Where a patient's forearm support swivels on a therapy robot, one part closes the joint from above and holds its bearings together. 60 a year.

Heights from the top of the upper bearing's inner ring:
- A post of 20 diameter comes up through the bearings and ends at +6, with an M20 x 1 thread over that length. It has a shoulder under the lower bearing.
- The inner rings, 20 bore, turn with the post. The fixed housing round the outer rings is 42 across, with its top at 0.
- The joint sits in a well 64.1 across, in a fixed boss of 76 whose top is at -2. Spilt disinfectant should run off, not in.
- A thumb lever turns above, from +8 upward.
- The support's pull is up to 200 N downward.
- Assembly needs a firm grip for tightening, with no loose parts.

Nut and lid can be one piece, since both turn with the post. The M20 x 1 thread runs through the full 6 mm, and 200 N over six turns is very little.

Only a narrow foot, 23 across and 0.6 high, touches the inner ring. The rest of the underside stays 0.6 mm above the fixed housing, so tightening draws the inner rings together without rubbing on anything that stands still.

The disc is 68 mm across and laps the well by about 2 mm all round. Its top falls away from the middle toward a rounded rim, so liquid runs outward. It ends level with the post, 2 mm under the lever.

A hexagon would need height that I don't have, so two 3 mm holes on a 22 mm radius take a pin spanner. Right through, they would let a few drops into the well, and the brief wants them to run off. So both holes are blind, 2.5 mm deep: the disc is 4.2 mm thick there, which leaves 1.7 mm under them, or 0.8 mm under the drill's point. Each can keep back about 0.02 ml until it's wiped or dries, but none gets in through them. I turn it from 6061 and paint it.

The model, in OpenSCAD:

```openscad
// Wrist cap, drawn at its height above the floor: the top of the upper bearing's inner ring lies at z = 715.

$fn = 180;

WRIST_TOP = 721;
SWIVEL_BEARING_B = 9;
SWIVEL_Z = [684, 706];
JOURNAL_D = 20;
WRIST_CAP_D = 68;
SPANNER_R = 22;
SPANNER_D = 3;
SPANNER_DEPTH = 3.7;  // below the post's top, so 2.5 below the sloping face: blind, to keep liquid out of the well

SWIVEL_TOP = SWIVEL_Z[1] + SWIVEL_BEARING_B;

foot = SWIVEL_TOP;
r = WRIST_CAP_D / 2;
top_r = 14;      // where the sloping face meets the flat top
rim_z = foot + 3;
rim_fillet = 1.5;
rim_steps = 16;

// Points of an arc about c, from angle a0 to a1.
function arc(c, radius, a0, a1, steps) =
    [for (k = [0 : steps]) let (a = a0 + (a1 - a0) * k / steps)
        c + radius * [cos(a), sin(a)]];

// Half section (radius, z), with the rim rounded into the sloping face.
module section() {
    turn = 90 - atan2(WRIST_TOP - rim_z, r - top_r);
    rim_centre = [r - rim_fillet, rim_z - rim_fillet * tan(turn / 2)];
    polygon(concat(
        [
            [JOURNAL_D / 2, foot],
            [11.5, foot],
            [11.5, foot + 0.6],
            [r, foot + 0.6]
        ],
        arc(rim_centre, rim_fillet, 0, turn, rim_steps),
        [
            [top_r, WRIST_TOP],
            [JOURNAL_D / 2, WRIST_TOP]
        ]
    ));
}

module spanner_holes() {
    for (a = [0, 180])
        rotate([0, 0, a])
            translate([SPANNER_R, 0, WRIST_TOP - SPANNER_DEPTH])
                cylinder(d = SPANNER_D, h = SPANNER_DEPTH);
}

// its M20 x 1 thread draws the swivel's inner rings together
module cap() {
    difference() {
        rotate_extrude() section();
        spanner_holes();
    }
}

cap();
```
